This is the inner half of the left leg of a standing astronaut figure, a 225 g indoor camera. Datum: seam plane x = 0, outward +x, front -y, floor z = 0.

The outer half shares the outline at the seam: boot y -33 to 27.5, shin -18.8 to 22 at z 22, knee -9.6 to 7.6 at z 38, thigh top z 46. A dummy hinge, split by the seam, stands out to y -12.9 on the front of the knee. The outer half offers three 4.3 mm bosses bored for 2 mm screws, ending at (x, y, z) = (7, -10.5, 7), (1.2, 10, 28.5) and (6, 17, 7).

The torso has a socket from x -5.22 to 0.02, y ±4.02, open to z 55.4. A 2 mm screw crosses it along y at x -2.5, z 51.5. The torso's underside slants 30°, falling inward.

Two 1 mm pads lie under the sole. The other leg begins beyond x -18. One leg may carry the whole figure, which must not wobble. 100,000 a year.

The load is only 2.2 N, so fit matters more than strength. I give this half the whole hip post, 5.2 x 8 mm and reaching z 54.4. No seam then runs through the joint, and the post fills the socket within 0.02 mm a side. Two ribs carry it down into the thigh, and a 2.3 mm hole lets the torso's screw through to clamp it.

The screws go in from this side, where the other leg hides them. Each runs in a 6.6 mm tube with a 1.8 mm floor and a 4.4 mm well for head and driver. The tubes reach 0.8 mm past the ends of the outer half's bosses, which enter 4.5 mm seats and so align the two halves. Webs tie the two low tubes to the sole.

Thigh, shin and boot are one ABS injection moulding with a 1.8 mm wall; it is 1.6 mm in the thigh's slanting top, and about 3.3 mm behind the lower rims of shin and thigh. It is drawn along x, so tubes, wells and seats all lie in the pull. Only the hip screw's hole runs across it.

A solid hip post, 5.2 mm thick and nearly three times the wall, would sink and lose its 0.02 mm fit. So the room in the thigh runs up into the post between the two ribs, as a pocket open at the seam, 4.4 mm wide, 3.4 mm deep and up to z 48.55. That leaves the wall's 1.8 mm at the sides, at the back and under the screw's hole. Higher up the hole itself cores the post, and leaves 1.35 mm at the seam, 1.55 mm at the back and 1.7 mm on top.

The part in CadQuery (millimetres):

```python
"""Left leg inner."""

import cadquery as cq
from math import copysign, cos, dist, hypot, pi, radians, sin, tan

WALL = 1.8
DRAFT = 1.5
BOSS_DRAFT = 0.7
PLAY = 0.1  # a side, where mouldings locate each other
CLEAR_D = 2.3
BOSS_D = 4.3
WELL_D, WELL_TUBE_D, WELL_FLOOR, WELL_WEB = 4.4, 6.6, 1.8, 5
SPIGOT = 0.8  # how far a boss reaches into the well that it locates
LEG_X = 18
HIP_SCREW = (15.5, 51.5)
PAD_T = 1
BOOT = [
    (PAD_T, -32.5, 27, 16.6, 3.5, 0.22),
    (2.2, -33, 27.5, 17.1, 3.5, 0.15),
    (8.2, -33, 27.5, 17.3, 3.5, 0),
    (11, -31.8, 27.5, 17.1, 3.4, 0),
    (14, -29.1, 27, 16.3, 3.3, -0.1),
    (16, -26.2, 25.3, 14.8, 3.2, -0.2),
    (17.6, -23, 19, 11.8, 3.1, -0.3),
    (19, -18.2, 12, 6.5, 3, -0.4),
]
BOOT_CREASE = 2  # the row at which the upright welt meets the cap
SHIN = [  # cuff, shin, knee groove and thigh; the shin's lower edge is level
    (13, -18.8, 21.5, 11.9, 5, 0),
    (20.8, -17.6, 20.5, 11.3, 5, 0),
    (22, -18.8, 22, 13.2, 5, 0),
    (32.8, -15.9, 15.5, 10.4, 4.5, 0),
    (38, -9.6, 7.6, 7, 4, 0),
    (38.9, -10.6, 8.4, 9.3, 4, 0),
    (51, -9.2, 6.6, 8.2, 4, 0),
]
SHIN_ROOM = [  # the wall lies inside these rows
    (11, -18.9, 21.5, 11.9, 5, 0),
    (22, -17.8, 20.7, 11.7, 5, 0),
    (32.3, -15.9, 15.5, 10.4, 4.5, 0),
    (37.8, -9.6, 7.6, 7.2, 4, 0),
    (42, -10.1, 7.9, 8.6, 4, 0),
    (52, -9.1, 6.5, 8.1, 4, 0),
]
KNEE_W, KNEE_Y, KNEE_Z = 5.6, -12.6, (34.6, 38.6)
HIP_Z, HIP_SLOPE = 46, 30  # the thigh's top at the seam, and its slant
HIP_POST_W, HIP_POST_L, HIP_POST_TOP = 5.2, 8, 54.4
LEG_SCREWS = [(-10.5, 7, 7), (10, 28.5, 1.2), (17, 7, 6)]  # y, z, and x where well and boss meet
X, Y = cq.Vector(1, 0, 0), cq.Vector(0, 1, 0)
FAR = 60


def peg(start, way, d, length, draft=0.0):
    """A peg or core pin that is d across at its start, and widens by the draft."""
    start = cq.Vector(start)
    if draft:
        return cq.Solid.makeCone(d / 2, d / 2 + length * tan(radians(draft)), length, start, way)
    return cq.Solid.makeCylinder(d / 2, length, start, way)


def beyond_parting():
    """The space on the other side of the parting plane."""
    return cq.Workplane("XY").box(10, 2 * FAR, FAR, centered=(False, True, False))


def drafted_bar(y, z, width, height, length, draft):
    """A bar from the parting plane towards -x, centred on y and z; it widens by the draft."""
    grow = 2 * length * tan(radians(draft))
    return (
        cq.Workplane("YZ", origin=(0, y, z))
        .rect(width, height)
        .workplane(offset=-length)
        .rect(width + grow, height + grow)
        .loft(ruled=True)
    )


def well(joint):
    """What a screw well takes out of its tube: the boss's seat, the screw's hole and room for head and driver."""
    joint = cq.Vector(joint)
    return [
        peg(joint + X, -X, CLEAR_D, WELL_FLOOR + 2),
        peg(joint - X * WELL_FLOOR, -X, WELL_D, FAR / 2 + 5, BOSS_DRAFT),
        peg(joint, X, BOSS_D + 2 * PLAY, SPIGOT + 0.1, 8),
    ]


def section(row, spans=14):
    """Half an outline, from the parting plane round to it again; it leans in by the draft."""
    z, u0, u1, depth, fullness, tilt = row
    past = 0.3
    half, lean = (u1 - u0) / 2, tan(radians(DRAFT)) * depth
    fine = []
    for k in range(401):
        turn = k * pi / 400
        v = sin(turn) ** (2 / fullness) if 0 < k < 400 else 0
        u = (half - lean * v) * copysign(abs(cos(turn)) ** (2 / fullness), cos(turn))
        fine.append((past - (depth + past) * v, u + (u0 + u1) / 2, z + tilt * v))
    run = [0]
    for a, b in zip(fine, fine[1:]):
        run.append(run[-1] + dist(a, b))
    points, i = [], 0
    for k in range(spans + 1):
        s = run[-1] * k / spans
        while i < 399 and run[i + 1] <= s:
            i += 1
        t = (s - run[i]) / (run[i + 1] - run[i])
        points.append(cq.Vector(*(a + (b - a) * t for a, b in zip(fine[i], fine[i + 1]))))
    ends = [
        cq.Vector(-(depth + past) * way, -lean, tilt * way).normalized() * (run[-1] / spans)
        for way in (1, -1)
    ]
    curve = cq.Edge.makeSpline(points, tangents=ends, parameters=list(range(spans + 1)), scale=False)
    return cq.Wire.assembleEdges([curve, cq.Edge.makeLine(points[-1], points[0])])


def even(rows, count):
    """Rows at even steps, on curves that pass through the given ones without overshooting."""
    steps = [hypot(b[0] - a[0], max(abs(v - u) for u, v in zip(a[1:4], b[1:4]))) for a, b in zip(rows, rows[1:])]
    rates = [[(v - u) / h for u, v in zip(a, b)] for a, b, h in zip(rows, rows[1:], steps)]
    slopes = [rates[0], *([2 * p * q / (p + q) if p * q > 0 else 0 for p, q in zip(a, b)] for a, b in zip(rates, rates[1:])), rates[-1]]
    laid = []
    for i in range(count):
        s, k = i * sum(steps) / (count - 1), 0
        while k < len(steps) - 1 and s > steps[k]:
            s, k = s - steps[k], k + 1
        t, h = s / steps[k], steps[k]
        laid.append([(1 + 2 * t) * (1 - t) ** 2 * a + t * (1 - t) ** 2 * h * p + t * t * (3 - 2 * t) * b + t * t * (t - 1) * h * q
                     for a, b, p, q in zip(rows[k], rows[k + 1], slopes[k], slopes[k + 1])])
    return laid


def inset(rows, wall, closed):
    """The rows of the surface that lies one wall further in; closed ends move in too."""
    low, high, inner = rows[0][0], rows[-1][0], []
    for k, row in enumerate(rows):
        a, b = rows[max(k - 1, 0)], rows[min(k + 1, len(rows) - 1)]
        lift = wall * (1 - 2 * (row[0] - low) / (high - low)) if closed else 0
        moved = []
        for column, way in ((1, -1), (2, 1), (3, 1)):
            slope = way * (b[column] - a[column]) / (b[0] - a[0])
            moved.append(row[column] - way * wall * max(hypot(1, slope) - slope * lift / wall, 0.5))
        inner.append((row[0] + lift, *moved, *row[4:]))
    return inner


def half_body(rows, wall=0.0, closed=True, count=0):
    """Half a sculpted body on the -x side of its parting plane, smooth through count sections, or else creased at each row.
    A row is z, two edges at the parting, depth, fullness (2 is an ellipse), and tilt at full depth."""
    rows = inset(rows, wall, closed) if wall else rows
    whole = cq.Solid.makeLoft([section(row) for row in (even(rows, count) if count else rows)], not count)
    return cq.Workplane(obj=whole).cut(beyond_parting())


def above_hip(drop=0.0):
    """All that lies over the slanting top of the thigh."""
    rise = tan(radians(HIP_SLOPE)) * FAR
    outline = [(-FAR, HIP_Z - drop - rise), (FAR, HIP_Z - drop + rise), (FAR, 2 * FAR), (-FAR, 2 * FAR)]
    return cq.Workplane("XZ").polyline(outline).close().extrude(FAR, both=True)


def leg_body(wall=0.0):
    """Boot, shin and thigh of the left leg; with a wall, the room inside."""
    if wall:
        boot = half_body(BOOT, wall, count=20)
    else:
        boot = half_body(BOOT[:BOOT_CREASE + 1], count=8).union(half_body(BOOT[BOOT_CREASE:], count=14))
    shin = half_body(SHIN_ROOM if wall else SHIN, wall, closed=False)
    return boot.union(shin).cut(above_hip(wall))


def knee():
    """Half of the dummy hinge on the front of the knee."""
    def plate(width, proud):
        return (
            cq.Workplane("YZ", origin=(0, KNEE_Y - proud + 2, sum(KNEE_Z) / 2))
            .rect(4, KNEE_Z[1] - KNEE_Z[0] + proud)
            .extrude(-width)
            .edges("|X")
            .fillet(0.9)
        )
    return plate(KNEE_W / 2, 0).union(plate(KNEE_W / 6, 0.3))


def hip_hole():
    return peg((HIP_SCREW[0] - LEG_X, -FAR, HIP_SCREW[1]), Y, CLEAR_D, 2 * FAR)


def make_left_leg_inner():
    joints = [(x, y, z) for y, z, x in LEG_SCREWS]
    pegs = [peg((x + SPIGOT, y, z), -X, WELL_TUBE_D, 30, BOSS_DRAFT) for x, y, z in joints]
    tubes = cq.Workplane("XY").newObject(pegs).combine()
    for _, y, z in joints:  # webs tie the two low tubes to the sole
        if z < BOOT[2][0]:
            tubes = tubes.union(drafted_bar(y, z - 3, WELL_WEB, 6, 20, BOSS_DRAFT))
    for way in (-1, 1):  # ribs carry the hip post into the thigh
        y = way * (HIP_POST_L - WALL) / 2
        tubes = tubes.union(drafted_bar(y, HIP_Z - 6.5 / 2, WALL - 0.3, 6.5, 20, BOSS_DRAFT))
    tubes = tubes.intersect(leg_body(WALL / 2).union(beyond_parting()))

    leg = leg_body().union(knee()).cut(leg_body(WALL)).union(tubes)

    # Hip post: it stands in the torso's socket, and the torso's screw clamps it there
    foot = HIP_Z - HIP_POST_W * tan(radians(HIP_SLOPE))
    post = [(0, HIP_Z - 1), (-HIP_POST_W, foot - 1), (-HIP_POST_W, HIP_POST_TOP - 1), (1 - HIP_POST_W, HIP_POST_TOP - 0.1), (0, HIP_POST_TOP)]
    leg = leg.union(cq.Workplane("XZ").polyline(post).close().extrude(HIP_POST_L / 2, both=True))

    # The room runs up into the post, or it would sink; one wall is left all round and under the screw's hole
    low, high = foot - WALL, HIP_SCREW[1] - CLEAR_D / 2 - WALL
    leg = leg.cut(drafted_bar(0, (low + high) / 2, HIP_POST_L - 2 * WALL, high - low, HIP_POST_W - WALL, -BOSS_DRAFT))

    leg = leg.cut(hip_hole())
    for joint in joints:
        for tool in well(joint):
            leg = leg.cut(tool)
    return leg


result = make_left_leg_inner()
```
